This part closes the underside of the robot's sweeping head and keeps the roller in. Site staff take it off by hand to change the roller.

All positions are from the middle of the roller's axis, with left and right as seen from the robot's front. The head's flat underside is 11 mm below the axis and 16 mm above the floor. It is 203.6 mm wide from 36 mm ahead to 36 mm behind, then 150 mm wide to 49 mm behind, and ends in a 44 mm wide throat 65 mm behind.

In that face are four 10 mm magnets, 91 mm out and 24 mm ahead, and 66 mm out and 39 mm behind. Two 4 mm pegs stand 48 mm out and 42 mm behind.

The brush is 60 x 134 mm and reaches the floor. A 10 mm belt, centred 92.5 mm to the left, dips 0.9 mm below the face. The bearing at the right, 78 to 85 mm out, must not creep outward. A rubber skirt will be bonded round the brush opening.

Litter 12 mm high has to pass below. The floor is often wet.

Magnets are already in the head, so a steel plate needs no other fastening. I cut it by laser from 2 mm galvanised sheet and powder coat it against the wet. It stays flat, and its underside is 14 mm above the floor, which lets the litter through.

The outline follows the head's face, so the plate also closes the throat and the bearing's saddle. The brush opening is 138 x 58 mm: 2 mm free at each end of the brush, and about 1 mm along its sides at that height.

Two 4.5 mm holes drop over the pegs and take the sideways knocks, which magnets resist poorly. A 12 x 13 mm window clears the belt. A 4.2 mm hole, 87.4 mm to the right, takes a pressed-in stud that stops the bearing.

The part in CadQuery (millimetres):

```python
"""Brush guard. Held by four magnets and two pegs. With it off, the roller slides to the right off its drive spindle, and drops out.

The origin is on the floor under the robot's middle: z is up, ahead is -y and right is +x. The middle of the roller's axis is at (0, -42, 27).
"""

import cadquery as cq

SHEET = 2
DRY_Y, DRY_R, DRY_HALF, HOOD_HALF, HOOD_LOW = -42, 27, 67, 101.5, 16
DRY_SHOULDER = 78
BELT_X = -92.5
BELT_W = 10

GUARD_PEGS = [(-48, DRY_Y + 42), (48, DRY_Y + 42)]
CLEAR_4 = 4.5

# The right half of the outline: x, y, corner radius
HOOD_PLAN = [
    (HOOD_HALF + 0.3, DRY_Y - 36, 4),
    (HOOD_HALF + 0.3, DRY_Y + 36, 4),
    (75, DRY_Y + 36, 2),
    (75, 7, 5),
    (26, 7, 4),
    (22, 23, 16),
]
GUARD_STOP = (DRY_SHOULDER + 9.4, DRY_Y)

right = [(x, y) for x, y, r in HOOD_PLAN]
left = [(-x, y) for x, y in reversed(right)]
guard = (
    cq.Workplane("XY", origin=(0, 0, HOOD_LOW - SHEET))
    .polyline(right + left)
    .close()
    .extrude(SHEET)
)
for x, y, r in HOOD_PLAN:
    guard = (
        guard.edges("|Z")
        .filter(lambda e: abs(abs(e.Center().x) - x) < 0.01 and abs(e.Center().y - y) < 0.01)
        .fillet(r)
    )

mouth = (
    cq.Workplane("XY", origin=(0, DRY_Y, 0))
    .rect(2 * DRY_HALF + 4, 2 * DRY_R + 4)
    .extrude(HOOD_LOW)
    .edges("|Z")
    .fillet(6)
)
belt_slot = (
    cq.Workplane("XY", origin=(BELT_X, DRY_Y, 0))
    .rect(BELT_W + 2, 13)
    .extrude(HOOD_LOW)
    .edges("|Z")
    .fillet(1)
)
guard = guard.cut(mouth).cut(belt_slot)

guard = (
    guard.faces(">Z")
    .workplane(origin=(0, 0, HOOD_LOW))
    .pushPoints(GUARD_PEGS)
    .hole(CLEAR_4)
    .faces(">Z")
    .workplane(origin=(0, 0, HOOD_LOW))
    .pushPoints([GUARD_STOP])
    .hole(4.2)
)

result = guard
```
